Upper case half of a hand-therapy glove's table unit, 20,000 a year; sizes from its middle at table level, y toward the wearer. It closes a 125x112 mm lower half (corners 29) at z 31, over a lip 1.1 mm in and 1.5 high, with 2.9 mm screws through posts at (±43, ±40.5) that end at z 23, and carries a 112x99x1.5 mm panel flush at z 58, over a 3 mm light mask (lit field 65x43 round (0, -12)), five 9 mm key springs at y 26, 16.5 apart, and a display board screwed at (±40, -26) and (±40, 12). It admits a hose plug at +y, z 37.5 (collar 7.5, upright lugs 2.4 wide, 9.8 across) and a USB-C plug (12.4x6.5) at +x, z 32, holds the main board down at z 30.4 there, and keeps a 7 mm relief valve at (0, 38), pushed up by 4 N, below z 54.5.

The panel needs a flat seat and the display a window, so a 2 mm deck lies under a recess 1.5 mm deep, with 0.2 mm round the panel. The deck has a 68 x 46 mm window and five 10.5 mm holes for the springs, and it stops the relief valve, which a short ring keeps in place.

ABS is moulded with walls of about 2 mm that lean inward toward the top, so the shell draws off its core. Four 6 mm posts reach 8 mm below the rim to meet the lower posts. They are cored from above, where the panel hides the holes, so that they don't become thick lumps. Shorter bosses end level with the mask's underside and take the display board.

The hose port is an 8.3 mm hole with two notches for the lugs, and needs the mould's one slide. The USB opening is an arch open to the rim, so it needs none. Two ribs beside it reach down to z 30.4 and hold the board down when a plug is tilted.

CAD program (CadQuery, mm):

```python
"""Top shell."""

import math
import cadquery as cq

DRAFT = 1
UNIT_W, UNIT_D, UNIT_H, CORNER, SPLIT_Z, WALL = 125, 112, 58, 29, 31, 2
BOTTOM_Z, TUB_LEAN, SHELL_LEAN, LIP_H = 2.5, 4.5, 2.7, 1.5
FLOOR_Z = BOTTOM_Z + WALL
PANEL_IN, PANEL_T = 6.5, 1.5
DECK_Z = UNIT_H - PANEL_T - WALL
KEY_Y = 26
KEY_PITCH = 16.5
KEYS = [(k * KEY_PITCH, KEY_Y) for k in range(-2, 3)]
POSTS = [(sx * 43, sy * 40.5) for sx in (-1, 1) for sy in (-1, 1)]
POST_Z = 23
BOSS_D = 6
PILOT = 2.3
SMALL_BOSS_D = 4.8
SMALL_PILOT = 1.75
PAD_SQUEEZED = 1.4
RIB_T = 1
CELL_D = 18.5
COVER_Z = FLOOR_Z + CELL_D + PAD_SQUEEZED
COVER_T = 1.6
COVER_RIB_H = 2.8
PORT_Z = 37.5
SOCKET_Y = 38
RING_BORE = 4
PLUG_CORD = 1.5
GROOVE_D = RING_BORE + 0.2
RELIEF_D = 7
COLLAR_D = GROOVE_D + 2 * PLUG_CORD + 0.3  # guides the plug in a mouth through which its O-ring passes untouched
LUG_R = 4.9
LUG_W = 2.4
BOARD_T = 1.6
MAIN_Z = COVER_Z + COVER_T + COVER_RIB_H  # the sockets' pins end 1 over the battery's cover
USB_W = 13
USB_H = 7.6
USB_Z = MAIN_Z + BOARD_T + 1.6
HOLD_X, HOLD_Y = 57, 8.5  # two ribs of the shell hold the board down beside the USB-C socket
DISPLAY_SCREWS = [(sx * 40, y) for sx in (-1, 1) for y in (-26, 12)]
MASK_W = 72
MASK_Y = (-37, 13)
MASK_T = 3
MASK_RIM = 2
DISPLAY_Z = DECK_Z - MASK_T - BOARD_T
SPRING_D = 9


def contour(outline, corners):
    """Draws a closed outline through corners (x, y), or (x, y, radius) where one is rounded. The first is sharp."""
    spots = [cq.Vector(*c[:2]) for c in corners]
    outline = outline.moveTo(spots[0].x, spots[0].y)
    for k in range(1, len(corners)):
        here = spots[k]
        if len(corners[k]) < 3:
            outline = outline.lineTo(here.x, here.y)
            continue
        back, on = (spots[k - 1] - here).normalized(), (spots[(k + 1) % len(spots)] - here).normalized()
        half, r = back.getAngle(on) / 2, corners[k][2]
        start, end = here + back * (r / math.tan(half)), here + on * (r / math.tan(half))
        middle = here + (back + on).normalized() * (r / math.sin(half) - r)
        outline = outline.lineTo(start.x, start.y).threePointArc((middle.x, middle.y), (end.x, end.y))
    return outline.close()


def pegs(places, d, z0, z1, draft=DRAFT / 2):
    """Rounds that are d across at their free end z1, and grow by their draft toward z0."""
    grown = d / 2 + abs(z1 - z0) * math.tan(math.radians(draft))
    peg = (
        cq.Workplane("XZ")
        .polyline([(0, z0), (grown, z0), (d / 2, z1), (0, z1)])
        .close()
        .revolve(360, (0, 0), (0, 1))
    )
    return cq.Workplane("XY").pushPoints(places).eachpoint(peg.val())


def case_body(side):
    """A body with the unit's plan. Its side is given as (distance in from the split's outline, z, radius)."""
    x, y = UNIT_W / 2 - CORNER, UNIT_D / 2 - CORNER
    low, high = side[0][1], side[-1][1]
    section = [(0, low), *[(CORNER - inset, *rest) for inset, *rest in side], (0, high)]
    body = cq.Workplane("XY", origin=(0, 0, low)).box(2 * x, 2 * y, high - low, centered=(True, True, False))
    for turn, (u, v) in zip((0, 90, 180, 270), ((x, y), (y, x)) * 2):
        corner = contour(cq.Workplane("XZ", origin=(u, v, 0)), section).revolve(90, (0, 0), (0, 1))
        straight = contour(cq.Workplane("XZ", origin=(u, v, 0)), section).extrude(2 * v)
        for piece in (corner, straight):
            body = body.union(piece.rotate((0, 0, 0), (0, 0, 1), turn))
    return body


def usb_arch():
    top = USB_Z + USB_H / 2
    return contour(
        cq.Workplane("YZ", origin=(UNIT_W / 2 - 5, 0, 0)),
        [(-USB_W / 2 - 0.3, SPLIT_Z - 1), (USB_W / 2 + 0.3, SPLIT_Z - 1), (USB_W / 2, top, 1), (-USB_W / 2, top, 1)],
    ).extrude(10)


def rib_along(x0, x1, y, top, foot):
    """A drafted rib, given at its free edge."""
    grow = abs(top - foot) * math.tan(math.radians(DRAFT * 0.6))
    return (
        cq.Workplane("XY", origin=((x0 + x1) / 2, y, top))
        .rect(x1 - x0, RIB_T)
        .workplane(offset=foot - top)
        .rect(x1 - x0 + 2 * grow, RIB_T + 2 * grow)
        .loft(ruled=True)
    )


def mid_wall():
    """The case up to the middle of its wall, where the ribs that lean on it end."""
    return case_body([(TUB_LEAN + WALL / 2, BOTTOM_Z + 1), (1 + WALL / 2, 18), (WALL / 2, SPLIT_Z), (SHELL_LEAN + WALL / 2, DECK_Z + 1)])


def key_outline(y, gap):
    """The outline of the plug's collar and its two lugs, with a gap around."""
    r, w, h = COLLAR_D / 2 + gap, LUG_W / 2 + gap, LUG_R + gap
    z = math.sqrt(r**2 - w**2)
    return (
        cq.Workplane("XZ", origin=(0, y, PORT_Z))
        .moveTo(w, -z)
        .threePointArc((r, 0), (w, z))
        .lineTo(w, h)
        .lineTo(-w, h)
        .lineTo(-w, z)
        .threePointArc((-r, 0), (-w, -z))
        .lineTo(-w, -h)
        .lineTo(w, -h)
        .close()
        .val()
    )


def key_way(y0, y1, gap):
    """The way in for the plug's collar and its two lugs, widening toward y1."""
    grow = (y1 - y0) * math.tan(math.radians(DRAFT))
    return cq.Workplane(obj=cq.Solid.makeLoft([key_outline(y0, gap), key_outline(y1, gap + grow)]))


def port_hole():
    return key_way(UNIT_D / 2 - 4, UNIT_D / 2 + 30, 0.4)


panel = (
    cq.Workplane("XY", origin=(0, 0, UNIT_H - PANEL_T))
    .rect(UNIT_W - 2 * PANEL_IN + 0.4, UNIT_D - 2 * PANEL_IN + 0.4)
    .extrude(PANEL_T)
    .edges("|Z")
    .fillet(CORNER - PANEL_IN + 0.2)
)
shell_room = case_body([(1, SPLIT_Z - 1), (1, SPLIT_Z + LIP_H + 0.2), (WALL + 0.1, SPLIT_Z + LIP_H + 0.2), (WALL + 0.7, 44, 150), (SHELL_LEAN + WALL - 0.3, DECK_Z, 1)])

shell = (
    case_body([(0, SPLIT_Z), (0.7, 44, 150), (SHELL_LEAN, UNIT_H, 2.2)])
    .cut(shell_room)
    .cut(panel)
    .union(pegs(POSTS, BOSS_D, DECK_Z + 0.5, POST_Z))
    .cut(pegs(POSTS, PILOT - 0.1, POST_Z - 1, POST_Z + 12))
    .union(pegs(DISPLAY_SCREWS, SMALL_BOSS_D, DECK_Z + 0.5, DECK_Z - MASK_T))
    .cut(pegs(DISPLAY_SCREWS, SMALL_PILOT, DISPLAY_Z, UNIT_H, 0))
)

lip = cq.Workplane("XY", origin=(UNIT_W / 2 - WALL - 0.3, 0, 0)).box(
    WALL + 0.3, 2 * UNIT_D, SPLIT_Z + LIP_H + 0.2, centered=(False, True, False)
)
for s in (-1, 1):
    hold = rib_along(HOLD_X, UNIT_W / 2, s * HOLD_Y, MAIN_Z + BOARD_T, DECK_Z + 0.5)
    shell = shell.union(hold.intersect(mid_wall()).cut(lip))

socket = [(0, SOCKET_Y)]
shell = shell.union(
    pegs(socket, RELIEF_D + 2.8, DECK_Z + 0.5, DECK_Z - 2.5).cut(pegs(socket, RELIEF_D + 0.3, DECK_Z - 3, DECK_Z + 1))
)

# What the deck under the panel is opened for: the display, the keys' springs, and the cored posts.
window = (
    cq.Workplane("XY", origin=(0, sum(MASK_Y) / 2, DECK_Z))
    .rect(MASK_W - 2 * MASK_RIM, MASK_Y[1] - MASK_Y[0] - 2 * MASK_RIM)
    .extrude(5)
    .edges("|Z")
    .fillet(2)
)
shell = (
    shell.cut(window)
    .cut(pegs(KEYS, SPRING_D + 1.5, DECK_Z, UNIT_H, 0))
    .cut(pegs(POSTS, 3.6, UNIT_H, POST_Z + 14))
    .cut(port_hole())
    .cut(usb_arch())
)

result = shell
```
